A hinged steel panel covers live switchgear, and a safety switch behind it must know that it is shut. Something on the panel's back has to press the switch's plunger, which is 8 mm across with a round tip. With the panel shut, the tip must be held 20 mm behind the panel's back face, 4 mm in from its free position. The plunger's axis is square to the panel, 594 mm from the hinge's axis. The panel is 2 mm sheet and may hang a few millimetres out of true after rough transport. We build 300 a year.

What matters is a flat face at the right depth, wide enough for a panel that has sagged. A plain round of mild steel does this, welded to the panel's back.

Its length is 20 mm, as the switch demands. It is 16 mm across against the plunger's 8 mm, so the panel may be 4 mm out in any direction before the plunger starts to overhang the edge. The swing itself costs almost none of that: over the 4 mm of plunger travel the panel turns by only 4 / 594 rad, or 0.4 degrees, so the face meets the tip nearly square.

Being round, it needs no setting to an angle when it is welded. It is turned from bar with square ends, tumbled to remove burrs, and powder coated with the panel.

CAD program (OpenSCAD, mm):

```openscad
// Striker.

$fn = 96;

BOSS_D = 16;
STRIKER_L = 20;

cylinder(d = BOSS_D, h = STRIKER_L);
```
